Four of these hold a 39 kg vacuum pump off the floor. Each screws up into an M12 hole, tapped 21 mm deep, in the flat underside of an aluminium body. Below, it takes a bought rubber foot, 25 mm high and 30 mm across, with an M8 stud 20 mm long. Water fittings hang 29 mm below the body, and we want at least 25 mm of air under them for hoses. Assume the pump rocks onto two legs while it is being moved, so about 190 N each. The area gets wiped down and sometimes wet. We need 1,600 a year, and a fitter should be able to tighten them with an ordinary spanner.

A spanner has to turn it, so the leg is 22 mm hexagon bar and the flats need no milling. It is turned in 303, which cuts freely and stands wet wiping.

The body is 36 mm long. With the 25 mm foot that lifts the pump 61 mm and leaves 32 mm under the lowest fitting. The M12 stud is 18 mm long, so it stops 3 mm short of the end of the thread and the hexagon's shoulder seats on the pump. A 4 mm relief, 9.4 mm across, lets the thread run out above that shoulder. The load passes through the shoulder, where 190 N over 267 mm² is under 1 MPa.

The lower end is tapped M8 to 22 mm, 2 mm more than the foot's stud. Both ends of the hexagon are chamfered.

The model, in build123d:

```python
"""Leg."""

from types import SimpleNamespace as Sizes
from build123d import *

LEGS = Sizes(m=12, r=105, n=4, start=45)
PITCH = {3: 0.5, 4: 0.7, 5: 0.8, 6: 1, 8: 1.25, 10: 1.5, 12: 1.75}
TAPPED = {3: 8, 4: 11, 5: 12, 6: 12, 8: 22, 12: 21}
FOOT_STUD = 8
LEG_AF = 22
LEG_H = 36
LEG_STUD = 18
LEG_RELIEF = Sizes(r=4.7, z0=LEG_H, z1=LEG_H + 4)
LEG = [(0, 0), (LEG_AF / 2, 0), (LEG_AF / 2 + 2, 1), (LEG_AF / 2 + 2, LEG_H - 1), (LEG_AF / 2, LEG_H),
       (LEGS.m / 2, LEG_H), (LEGS.m / 2, LEG_H + LEG_STUD, 1.2), (0, LEG_H + LEG_STUD)]


def corners(profile):
    """A half section's points, with its chamfers cut."""
    points = []
    for before, (r, z, *edge), after in zip(profile[-1:] + profile, profile, profile[1:] + profile[:1]):
        here = Vector(r, z)
        points += [here + (Vector(p[:2]) - here).normalized() * edge[0] for p in (before, after)] if any(edge) else [here]
    return [(p.X, p.Y) for p in points]


def section(profile, *grooves):
    with BuildSketch(Plane.XZ) as half:
        Polygon(*corners(profile), align=None)
        for groove in grooves:
            with Locations((groove.r, groove.z0)):
                Rectangle(5, groove.z1 - groove.z0, align=Align.MIN, mode=Mode.SUBTRACT)
    return half.sketch


def tapped_holes(m, places, depth=None):
    depth = depth or TAPPED[m]
    with Locations(*places):
        CounterBoreHole((m - PITCH[m]) / 2, m / 2, depth, depth + 3 * PITCH[m])


FLIP = Rot(180, 0, 0)


def hexagon(af, z0, z1):
    with BuildPart() as part:
        with BuildSketch(Plane.XY.offset(z0)):
            RegularPolygon(af / 2, 6, major_radius=False)
        extrude(amount=z1 - z0)
    return part.part


with BuildPart() as part:
    revolve(section(LEG, LEG_RELIEF))
    add(hexagon(LEG_AF, 0, LEG_H + LEG_STUD), mode=Mode.INTERSECT)
    tapped_holes(FOOT_STUD, [FLIP])

result = part.part
```
